- The rigid body of a pliers handle, which spreads a 200 N squeeze, centred 95 mm behind the pivot, from the palm to a steel tang.
- Datum: pivot axis; x runs back along the handle, y outward from the line where the handles meet.
- Tang, as x/y/width/thickness: 24/8/9/9.2, 36/11.5/8/9, 48/15.2/7/8.4, 60/18.8/6/7.2, 72/21.3/5.2/6.4, 84/21.9/5/6.6, 97/19.9/5.4/7.6, 112/16/6.5/8.6; it ends at x 114.5. Ahead of it, a shank 10 mm thick spans y 0.4–11.1.
- Soft pads, 1.5 mm thick and 0.2 mm proud (sunk 0.7 mm at the thumb), will cover the thumb, palm and finger areas, and must not peel.
- Keep clear of y = 0, of a boss of radius 9.5 at the pivot, and of the other jaw's back, which at full opening runs from (3.7, 10.7) to (−8.7, 21.8).
- Wet hands, drops from a ladder.
- Two per tool, 40,000 a year; left and right handles have the same tang.

The tang curves too much for a rigid sleeve to slide on, so the core is injection moulded round it in PVC. The same moulding, turned over, fits both handles.

It is 17 mm thick, about twice the tang, domed toward the palm and flatter on the inside. The front end is cut on a slant, which clears the boss and the opened jaw by more than 1 mm.

Recesses 1.3 mm deep, and up to about 2.2 mm at the thumb, take the pads and give them a step to end at. The mould has to hold the tang central, so pins bear on it: three of 2.5 mm through the inner wall, and three lines of 2 mm pins, from both faces, at its outer flank. All their holes lie under the pads, where the soft material fills them and grips the core.

Four more 2 mm passages, at x 68 and 82, run past the tang on both sides and tie the inner pad to the outer one.

CAD program (FreeCAD, mm):

```python
"""Grip core."""

import FreeCAD as App
import Part
from FreeCAD import Vector
from math import copysign, cos, radians, sin, tan

head_t = 10
draft, forge_r = 6, 1.2
shank_rows = [(2, 5.1, 12, 12), (20, 5.1, 12, 12), (24, 8, 9, 9.2)]  # x, y, width, thickness
tang_rows = [shank_rows[-1], (36, 11.5, 8, 9), (48, 15.2, 7, 8.4), (60, 18.8, 6, 7.2), (72, 21.3, 5.2, 6.4),
             (84, 21.9, 5, 6.6), (97, 19.9, 5.4, 7.6), (112, 16, 6.5, 8.6)]
tang_end = (114.5, 15.8, 3.5, 3)
grip_t, grip_crest, grip_crown, square_to = 17, 4, 0.4, 21
grip_step = 10  # rows of inner and outer y, from x = 0
grip_rows = [(0.8, 13.8), (0.8, 15), (0.9, 16.4), (2.4, 18.4), (5.4, 20.9), (8.9, 23.2), (12.6, 25.5), (15.4, 27.1),
             (16.6, 27.5), (16, 26.8), (13.5, 25.3), (10.6, 23.8), (7.6, 21.8), (4.6, 19.8)]
grip_front, grip_end = ((13.5, 0.8), (2.5, 14), 0.6, 0.8), ((122, 21.5), (113.5, 9.5), 2, 1.8)  # from, to, crown, edge radius
pad_corner = 1.2
pad_seat = 1.3
thumb_dip = {10: 0.9, 20: 0.9, 30: 0.6}  # x: how far the pad sinks behind the core's collar
thumb_edge = [(20, 19), (21.5, 14.8), (24.5, 11.6), (27.7, 9), (31.3, 8), (37.5, 9.3), (40.3, 10.7), (41.8, 12.6)]
outer_edge = [thumb_edge[-1], (51, 16.1), (60, 19.3), (69, 21.7), (77, 23), (85, 22.9), (92, 21.8), (103.5, 18.8)]
heel_edge = [outer_edge[-1], (106, 19.6), (107.5, 22.5), (108.5, 28)]
inner_edge = [(51, 12.7), (57, 15.1), (64, 17.6), (70.5, 19.2), (77, 20), (83.5, 20), (90, 19.3), (100, 16.8)]
key_xs, key_z, key_d = (68, 82), 5.2, 2  # the rubber runs through the core from pad to pad
prop_xs, prop_d = (57, 75, 92), 2.5
stays, stay_d = [(28, 13.5), (50, 19.3), (102, 21.6)], 2


def tang_section(x, y, width, thick):
    lean = thick / 2 * sin(radians(draft))
    corners = [(width / 2, 0), (width / 2 - lean, thick / 2), (lean - width / 2, thick / 2), (-width / 2, 0),
               (lean - width / 2, -thick / 2), (width / 2 - lean, -thick / 2)]
    points = [Vector(x, y + across, up) for across, up in corners]
    edges, start = [], points[0]
    for before, corner, after in zip(points, points[1:], points[2:] + points[:1]):
        if abs(corner.z) > 1:
            back, ahead = (before - corner).normalize(), (after - corner).normalize()
            half = back.getAngle(ahead) / 2
            arc_start = corner + back * (forge_r / tan(half))
            arc_mid = corner + (back + ahead).normalize() * (forge_r / sin(half) - forge_r)
            arc_end = corner + ahead * (forge_r / tan(half))
            edges += [Part.makeLine(start, arc_start), Part.Arc(arc_start, arc_mid, arc_end).toShape()]
            start = arc_end
        else:
            edges.append(Part.makeLine(start, corner))
            start = corner
    edges.append(Part.makeLine(start, points[0]))
    return Part.Wire(edges)


def loft(sections, ruled=False):
    return Part.makeLoft(sections, True, ruled, False, 8)


def forging():
    """The tang of the drop forging that both levers are cut from."""
    shank = loft([tang_section(*row) for row in shank_rows], True)
    tang = loft([tang_section(*row) for row in tang_rows])
    end = loft([tang_section(*row) for row in (tang_rows[-1], tang_end)])
    return shank.fuse(tang).fuse(end)


def machined():
    """The forging cut to its thickness."""
    return forging().common(Part.makeBox(300, 100, head_t, Vector(-150, -50, -head_t / 2)))


def grip_point(x, angle, grow, bulge):
    """The grip is flat toward the other grip, domed toward the palm, and squarer at the front."""
    row = min(max(round(x / grip_step), 1), len(grip_rows) - 2)
    t = x / grip_step - row
    inner, outer = (b + t * (c - a) / 2 + t * t * (a - 2 * b + c) / 2 for a, b, c in zip(*grip_rows[row - 1:row + 2]))
    crest, front = inner + grip_crest, 1 / (1 + (x / square_to) ** 6)
    out, up = sin(radians(angle)), cos(radians(angle))
    if out > 0:
        fullness, reach = 2 + 2.5 * front + 0.4 * (x / 110) ** 4 + bulge / 3, outer - crest + bulge
    else:
        fullness, reach = 4.5 + 3 * front, grip_crest - grip_crown * up ** 2
    r = (abs(out) ** fullness + abs(up) ** fullness) ** (-1 / fullness)
    return x, crest + (reach + grow) * r * out, (grip_t / 2 + grow) * r * up


def grip_section(x, grow, bulge):
    """The outline at x."""
    points = [Vector(*grip_point(x, angle, grow, bulge)) for angle in range(60, 420, 15)]
    curve = Part.BSplineCurve()
    curve.interpolate(Points=points, PeriodicFlag=True, Parameters=[float(i) for i in range(25)])
    return Part.Wire([curve.toShape()])


def grip_body(grow):
    """The core's skin (grow 0), or the seat of the pads, which dip at the thumb."""
    sections = [grip_section(x, grow, -thumb_dip.get(x, 0) if grow else 0)
                for x in range(0, len(grip_rows) * grip_step, grip_step)]
    return loft(sections)


def grip_skin():
    skin = grip_body(0)
    for a, b, crown, radius in (grip_front, grip_end):
        a, b = Vector(*a), Vector(*b)
        along = (b - a).normalize()
        outward = Vector(-along.y, along.x, 0)
        low, middle, high, far_high, far_low = [
            a - along * 30 + outward * out + Vector(0, 0, up)
            for out, up in ((-crown, -10), (0, 0), (-crown, 10), (25, 10), (25, -10))
        ]
        outline = Part.Wire([
            Part.Arc(low, middle, high).toShape(),
            Part.makeLine(high, far_high),
            Part.makeLine(far_high, far_low),
            Part.makeLine(far_low, low),
        ])
        skin = skin.cut(Part.Face(outline).extrude(along * 60))
        ends = [face for face in skin.Faces if isinstance(face.Surface, Part.Cylinder)]
        end = min(ends, key=lambda face: (face.CenterOfMass - a).Length)
        skin = skin.makeFillet(radius, end.Edges)
    return skin


def spline(points):
    curve = Part.BSplineCurve()
    curve.interpolate([Vector(*point) for point in points])
    return curve.toShape()


def lines(*points):
    return [Part.makeLine(Vector(*a), Vector(*b)) for a, b in zip(points, points[1:])]


def rounded(before, after, radius):
    """Two edges that meet at a corner, cut back to the arc that rounds it: edge, arc, edge."""
    corner = after.valueAt(after.FirstParameter)
    turn = before.tangentAt(before.LastParameter).cross(after.tangentAt(after.FirstParameter)).z
    side = Vector(0, 0, copysign(radius, turn))  # the arc's centre lies on the side the path turns to

    def touch(edge, other, low):
        high = edge.getParameterByLength(edge.Length / 2)
        for _ in range(45):
            u = (low + high) / 2
            centre = edge.valueAt(u) + side.cross(edge.tangentAt(u))
            if Part.Vertex(centre).distToShape(other)[0] < radius:
                low = u
            else:
                high = u
        return u, centre

    u, centre = touch(before, after, before.LastParameter)
    v, _ = touch(after, before, after.FirstParameter)
    arc = Part.Arc(
        before.valueAt(u),
        centre + (corner - centre).normalize() * radius,
        after.valueAt(v),
    ).toShape()
    return before.Curve.toShape(before.FirstParameter, u), arc, after.Curve.toShape(v, after.LastParameter)


def pad_zones():
    """The outlines of the outer and the inner pad, drawn through the grip."""
    thumb, thumb_arc, outer = rounded(spline(thumb_edge), spline(outer_edge), pad_corner)
    outer, heel_arc, heel = rounded(outer, spline(heel_edge), pad_corner)
    back = lines(heel_edge[-1], (heel_edge[-1][0], 35), (thumb_edge[0][0], 35), thumb_edge[0])
    outer_zone = Part.Wire([thumb, thumb_arc, outer, heel_arc, heel, *back])

    down, across, up = lines(inner_edge[-1], (inner_edge[-1][0], 5), (inner_edge[0][0], 5), inner_edge[0])
    up, front_arc, inner = rounded(up, spline(inner_edge), pad_corner)
    inner, rear_arc, down = rounded(inner, down, pad_corner)
    inner_zone = Part.Wire([up, front_arc, inner, rear_arc, down, across])

    return Part.makeCompound([
        Part.Face(zone).translated(Vector(0, 0, -grip_t)).extrude(Vector(0, 0, 2 * grip_t))
        for zone in (outer_zone, inner_zone)
    ])


def keys():
    """The passages that tie the inner pad to the outer one."""
    spots = [(x, z) for x in key_xs for z in (-key_z, key_z)]
    return [Part.makeCylinder(key_d / 2, 30, Vector(x, 0, z), Vector(0, 1, 0)) for x, z in spots]


def props():
    """The pins that bear on the tang's inner flank."""
    return [Part.makeCylinder(prop_d / 2, grip_point(x, 0, 0, 0)[1] + 1, Vector(x, 0, 0), Vector(0, 1, 0))
            for x in prop_xs]


def stay_pins():
    """The pins that bear on the tang's outer flank. They cross the core, so the rubber closes a ring round its wall."""
    end_r = stay_d / 2 + grip_t / 2 * tan(radians(1))
    pins = [Part.makeCone(stay_d / 2, end_r, grip_t / 2, Vector(x, y, 0)) for x, y in stays]
    return pins + [pin.mirror(Vector(0, 0, 0), Vector(0, 0, 1)) for pin in pins]


def core_shape():
    """The core with its recesses, as the mould's halves form it."""
    return grip_skin().cut(pad_zones().cut(grip_body(-pad_seat)))


result = core_shape().cut(keys()).cut(props()).cut(stay_pins()).cut(machined())
Part.show(result)
```
